A pocket tool needs one folding implement that opens cans and turns slotted screws with a 1/8 in tip; 200,000 a year. Datum: its pivot, x toward the tip when closed, y toward the handle's mouth.

- Can: lid 4.8 mm below the rim, seam about 3 mm high. The opener hooks under the seam and levers a point through the lid with 50 N.
- Pivot barrel 3.9 mm, with 8 mm washers on both faces.
- Leaf spring, 1.2 mm thick, 40 to 50 N: face 4.5 mm from the pivot on the -y side, falling away toward the tip at 17° to x, ending 2 mm past the perpendicular's foot toward the butt. From x = 11 to 25 it stays below y = -8.
- Folded pliers above: their back runs from (15.3, 3.3) to (27.8, 0.1).
- Walls' rim at y = 5.1 near x = 14.5; a neighbour's finger hold takes x = 15.3 to 19.5.
- It may swing 190°. Pushing on the screw tip must not fold it.
- Food acids and rain.

Both jobs fit one flat outline, so the part is blanked from 2 mm 420 stainless, hardened to 52 HRC and ground only at tip and cutting edge.

The throat takes the seam: the hook's shelf is 4 mm from its bottom, against a 3 mm seam. The point stands 6.4 mm from the bottom and so reaches a lid 4.8 mm down. Behind the point the edge is ground from one side at 35°; the screw tip's taper runs on across its other side and sets most of it back 0.2 to 0.5 mm. Closed, the point lies at y = -7.6, clear of the leaf.

The screw tip at the end is 3.18 mm wide and 0.5 mm thick, tapered 8° on each face. It leans 8°, so its axis passes 1.3 mm to the stop side of the pivot and a push seats it.

The seam holds the hook near x = 17, so levering with 50 N at the point puts at most 50 x (22.5 - 17) / 5.1 = 54 N on the cam's step. Should the hook slip off and the point take the push alone, it is 50 x 22.5 / 5.1 = 220 N. The step is undercut 5° to stay on the leaf's end. A hooked lug for the nail ends at x = 14.5, short of the pliers and the neighbour's hold.

CAD program (CadQuery, mm):

```python
"""Can opener."""

from math import cos, radians, sin, tan
import cadquery as cq

HOLE = 4
LEAF_T = 1.2
LEAF_SLOPE = 17  # the leaf's face to x, with the opener closed
UNDERCUT = 5  # the step's face leans over the leaf's end, so that thrust seats it
DRIVER_SWING = 190  # past straight: a push on the screw tip seats the step on the leaf's end
JAW_T = 5
CAM_FLAT, CAM_SHUT, CAM_OPEN, KICK, STEP = 4.5, 2, 3, 8, 1.4  # the flats' distance from the pivot, the leaf's arms that hold the opener shut and open, the kick's arm, the step's height
SPINE = 4.9
TOOL_T = 2
TOOL_L = 27
LUG_TOP, LUG_LIP, LUG_REACH = 5.7, 0.9, 1.6  # a fingernail hooks under it, at the walls' rim
MIDDLE_LUG = 14.5
CORNER_R, ROUNDED = 0.4, (7, 22)  # corners are rounded over this stretch
TIP_Y, TIP_LEAN, TIP_ANGLE, FLANK = -2.5, 8, 8, 1.5  # open, the tip's axis runs back along the handle, 2° off its length
CAN_TIP = (3.18, 0.5)
CAN_HOOK = [(11, -7.4), (15.5, -7.4), (18.5, -5.2), (15.5, -5.2), (15.5, -2.2), (16.7, -1), (21.3, -1.2)]
CAN_POINT, CAN_ANGLE = (22.5, -7.6), 35


def turned(x, y, angle):
    c, s = cos(radians(angle)), sin(radians(angle))
    return cq.Vector(x * c - y * s, x * s + y * c)


def bevel(edge, z, angle):
    """What a wheel takes off along a straight edge; the metal lies to its left, and a negative angle grinds the underside."""
    start, along = cq.Vector(edge[0]) + cq.Vector(0, 0, z), cq.Vector(edge[1]) - cq.Vector(edge[0])
    rise = JAW_T if angle > 0 else -JAW_T
    return (
        cq.Workplane(cq.Plane(start, xDir=cq.Vector(-along.y, along.x), normal=along))
        .polyline([(0, 0), (rise / tan(radians(angle)), rise), (-1, rise), (-1, 0)])
        .close()
        .extrude(along.Length)
    )


def implement(thickness, swing, run, radius):
    """The cam base that all implements share, with a blade that runs from the kick round to the spine."""
    shut = 180 - LEAF_SLOPE
    opened, lean = shut - swing, tan(radians(UNDERCUT))
    step = [turned(CAM_SHUT + lean * (LEAF_T - y), CAM_FLAT + y, opened) for y in (STEP, 0)]
    heel, toe, kick = turned(-CAM_OPEN, CAM_FLAT, opened), turned(CAM_SHUT, CAM_FLAT, shut), turned(-KICK, CAM_FLAT, shut)
    return (
        cq.Workplane("XY")
        .moveTo(heel.x, heel.y)
        .radiusArc((toe.x, toe.y), -(heel.Length + toe.Length) / 2)
        .polyline([kick, *run, *step], includeCurrent=True)
        .close()
        .extrude(thickness)
        .edges("|Z")
        .edges(cq.selectors.BoxSelector((ROUNDED[0], -10, -1), (ROUNDED[1], 10, thickness + 1)))
        .fillet(radius)
        .cut(cq.Workplane("XY").circle(HOLE / 2).extrude(thickness))
    )


def lug(x):
    """Its outline, from the foot of its hollow over the lip and down the back."""
    return [
        (x - LUG_REACH, LUG_TOP - 3.2),
        (x - LUG_REACH, LUG_TOP - 1.3),
        (x, LUG_TOP - LUG_LIP),
        (x, LUG_TOP),
        (x - 2.8, LUG_TOP),
        (x - 4.2, LUG_TOP - 1.35),
    ]


def on_tip(back, across):
    return cq.Vector(TOOL_L, TIP_Y) + turned(-back, across, -TIP_LEAN)


def tip_bevels(tip, thickness=TOOL_T):
    edge = [on_tip(0, -SPINE), on_tip(0, SPINE)]
    return [(edge, (thickness + side * tip[1]) / 2, side * TIP_ANGLE) for side in (1, -1)]


def driver_blank(tip, belly_points, back_points, thickness=TOOL_T):
    blade = [on_tip(back, side * tip[0] / 2) for back, side in ((FLANK, -1), (0, -1), (0, 1), (FLANK, 1))]
    return implement(thickness, DRIVER_SWING, [*belly_points, *blade, *back_points], radius=CORNER_R)


def can_blank():
    """The hook goes under a can's seam; the point reaches a lid 4.8 below the rim."""
    return driver_blank(CAN_TIP, [*CAN_HOOK, CAN_POINT], [(21.3, 1.2), (16, 2.5), *lug(MIDDLE_LUG)])


CAN_BEVELS = [*tip_bevels(CAN_TIP), ([CAN_POINT, on_tip(FLANK, -CAN_TIP[0] / 2)], 0.1, CAN_ANGLE)]

tool = can_blank()
for b in CAN_BEVELS:
    tool = tool.cut(bevel(*b))

result = tool
```
